This closes the oil-filled gear room on the left of a robot's wrist and holds the outer ends of three gear shafts. Positions are (x, z) from the tilt axis, x toward the arm; heights are from the housing's joint face.

The housing's outline there runs round circles of radius 108 at x 0, 107.9 at x 170 and 94 at x 405. Its M8 threads are at (−69, ±69), (92, ±97.5), (255, ±92.5) and (448, ±71.5), and its 6 mm dowels at (−22, 95) and (161, −97.5).

The bearings' inner faces lie at height 32, on z 0: 52 × 15 at x 109.5, 47 × 14 at 200.75, 35 × 11 at 275.75. At peak they push sideways with 15, 9 and 2 kN. Gears turn up to height 30. The largest at that level has a radius of 72.5 mm, about x 109.5.

Oil is filled and drained here. The bracket of the dress pack, the user's own hoses and cables, is held on the outside by two M6 screws at (96, ±40). The wrist gets knocked, and its mass counts against the payload. 500 a year.

The cover is out at the wrist, so I cast it in A356 instead of iron. The worst bearing presses its seat with only 15,000 / (52 × 15) = 19 MPa. Sand casting suits the volume and the rounded shape.

Gears run 2 mm under the bearings' faces, so there is no room for bosses that hang down. The ceiling is flat at height 32, and the roof above it is up to 24 mm thick, with the seats cut into it. At least 6.5 mm of metal stays behind them. Seats, joint face and dowel holes are milled in one set-up, which keeps the shafts parallel.

The outside narrows toward a crown 56 mm above the joint, so knocks glance off. The rim is about 20 mm wide for the sealant and screws. Eight deep pockets put the heads low, on 9 mm of metal, so short M8 screws do.

Two M10 × 1 ports take the oil plugs. Two M8 jacking threads break the sealed joint at service.

CAD program (CadQuery, mm):

```python
"""Wrist cover. The tilt axis is the y axis; the joint face lies at y = -139, and heights above it run toward -y."""

import math
import cadquery as cq

STOCK = 3  # machining stock on castings
DRAFT = 1.5
LEAD_IN = 0.8
EDGE_BREAK = 0.4  # on the cut edges that a hand meets
SNUG = 0.02
PITCH = {6: 1}
TAP_DRILL = {6: 5}
CLEAR = {8: 9}
COUNTERBORE = {8: 14}


def polar(r, angle, centre=(0, 0)):
    return centre[0] + r * math.cos(math.radians(angle)), centre[1] + r * math.sin(math.radians(angle))


def both_sides(spots):
    return [*spots, *((u, -v) for u, v in reversed(spots))]


def grown(circles, by):
    return [(u, v, r + by) for u, v, r in circles]


def belt(at, circles):
    """The outline at y = at that runs like a belt anticlockwise round circles (x, z, r)."""
    pairs = list(zip(circles, circles[1:] + circles[:1]))
    normals = [math.degrees(math.atan2(b[1] - a[1], b[0] - a[0]) - math.acos((a[2] - b[2]) / math.dist(a[:2], b[:2]))) for a, b in pairs]
    outline = cq.Workplane("XZ", origin=(0, at, 0)).moveTo(*polar(circles[0][2], normals[0], circles[0]))
    for (_, b), n, m in zip(pairs, normals, normals[1:] + normals[:1]):
        outline = outline.lineTo(*polar(b[2], n, b)).threePointArc(polar(b[2], n + (m - n) % 360 / 2, b), polar(b[2], m, b))
    return outline.close().val()


def tiers(*levels):
    """A loft through outlines: (y, circles) or (y, circles, radius of the edge there)."""
    solid = cq.Solid.makeLoft([belt(at, circles) for at, circles, *_ in levels], True)
    for at, _, *radius in levels:
        if radius:
            solid = solid.fillet(radius[0], [e for e in solid.Edges() if abs(e.Center().y - at) < 1e-4])
    return cq.Workplane(obj=solid)


def bores(at, spots, d, depth):
    """Round holes from y = at; a positive depth runs toward -y."""
    return cq.Workplane("XZ", origin=(0, at, 0)).pushPoints(spots).circle(d / 2).extrude(depth)


def bearing_seat(x, mouth, bore, outside, width):
    """The seat in a wall; a relief keeps the inner ring clear."""
    floor = mouth - width
    r = (outside - SNUG) / 2
    relief = round(bore + 0.42 * (outside - bore) + 3) / 2
    return (
        cq.Workplane("XY")
        .polyline([
            (0, floor - 1), (relief, floor - 1), (relief, floor), (r, floor),
            (r, mouth - LEAD_IN), (r + LEAD_IN + 1, mouth + 1), (0, mouth + 1),
        ])
        .close()
        .revolve(360, (0, 0, 0), (0, 1, 0))
        .translate((x, 0, 0))
    )


# bore, outside, width
ROLLER_BEARING, LAY_BEARING, COVER_BEARING = (15, 35, 11), (20, 47, 14), (25, 52, 15)
WRIST_LEFT = 139
GEAR_CEILING = 171
WRIST_COVER_TOP = 195
WRIST_OUTLINE = [(0, 0, 108), (170, 0, 107.9), (405, 0, 94), (170, 0, 107.9)]
# shaft places: module * (teeth of the wheel + teeth of the pinion) / 2 from one to the next
LAST_5 = 3 * (54 + 19) / 2
SECOND_5 = LAST_5 + 2.5 * (56 + 17) / 2
FIRST_5 = SECOND_5 + 1.5 * (75 + 25) / 2
WRIST_SHAFTS = [(LAST_5, COVER_BEARING), (SECOND_5, LAY_BEARING), (FIRST_5, ROLLER_BEARING)]
WRIST_SCREWS = both_sides([(448, 71.5), (255, 92.5), (92, 97.5), (-69, 69)])
WRIST_PINS, WRIST_JACKS = [(-22, 95), (161, -97.5)], [(-22, -95), (161, 97.5)]
WRIST_FILLERS, WRIST_BRACKET = [(134, 33), (134, -33)], [(96, 40), (96, -40)]
WRIST_COVER_SEAT = 9  # metal under the screw heads

# Casting
crown = [(-8, 0, 66), (170, 0, 65), (392, 0, 54), (170, 0, 65)]
cover = tiers(
    (STOCK - WRIST_LEFT, WRIST_OUTLINE),
    (-WRIST_LEFT - 13, grown(WRIST_OUTLINE, -1), 8),
    (-WRIST_COVER_TOP, crown, 6),
)
slope = (
    cq.Workplane("XY")
    .polyline([(155, -WRIST_COVER_TOP), (150, -WRIST_COVER_TOP - 10), (520, -WRIST_COVER_TOP - 10), (520, 14 - WRIST_COVER_TOP)])
    .close()
    .extrude(130, both=True)
)
cavity = tiers(
    (5 - WRIST_LEFT, grown(WRIST_OUTLINE, -19.5)),
    (-WRIST_LEFT - 12, grown(WRIST_OUTLINE, -20.5)),
    (-GEAR_CEILING, [(0, 0, 72), (170, 0, 74), (385, 0, 56), (170, 0, 74)], 3),
)
cover = cover.cut(slope).cut(cavity)

# The mouths of the counterbores are cast, so they have no cut edge.
pocket_r = (COUNTERBORE[8] + 0.6) / 2
pocket_depth = WRIST_COVER_TOP - WRIST_LEFT - WRIST_COVER_SEAT - 4
for x, z in WRIST_SCREWS:
    cover = cover.cut(cq.Workplane(obj=cq.Solid.makeCone(
        pocket_r + pocket_depth * math.tan(math.radians(DRAFT)), pocket_r, pocket_depth,
        cq.Vector(x, -WRIST_COVER_TOP, z), cq.Vector(0, 1, 0),
    )))

# Joint face
cover = cover.cut(cq.Workplane("XZ", origin=(0, -WRIST_LEFT, 0)).rect(1100, 300).extrude(-5))

# Bearing seats
for x, bearing in WRIST_SHAFTS:
    cover = cover.cut(bearing_seat(x, -GEAR_CEILING, *bearing))

cover = (
    cover
    # Screw holes
    .cut(bores(-WRIST_LEFT, WRIST_SCREWS, CLEAR[8], 30))
    # Dowel holes
    .cut(bores(-WRIST_LEFT, WRIST_PINS, 6, 30))
    # Jacking threads
    .cut(bores(-WRIST_LEFT, WRIST_JACKS, 8, 32))
    # Counterbores
    .cut(bores(-WRIST_LEFT - 36, WRIST_SCREWS, COUNTERBORE[8], WRIST_COVER_SEAT - 36))
    # Oil filler and drain
    .cut(bores(-WRIST_COVER_TOP, WRIST_FILLERS, 10, GEAR_CEILING - WRIST_COVER_TOP - 4))
    # Plug seats
    .cut(bores(-WRIST_COVER_TOP, WRIST_FILLERS, 18, -9))
    # Dress pack threads
    .cut(bores(-WRIST_COVER_TOP, WRIST_BRACKET, TAP_DRILL[6], -10 - 2 * PITCH[6]))
    .cut(bores(-WRIST_COVER_TOP, WRIST_BRACKET, 6, -10))
)

# Broken edges: the hole mouths in the crown, and the rim of the joint face
mouths = [edge for wire in cover.faces("<Y").val().innerWires() for edge in wire.Edges()]
cover = cover.newObject(mouths).chamfer(EDGE_BREAK)
rim = cover.faces(">Y").val().outerWire().Edges()
cover = cover.newObject(rim).chamfer(EDGE_BREAK)

result = cover
```
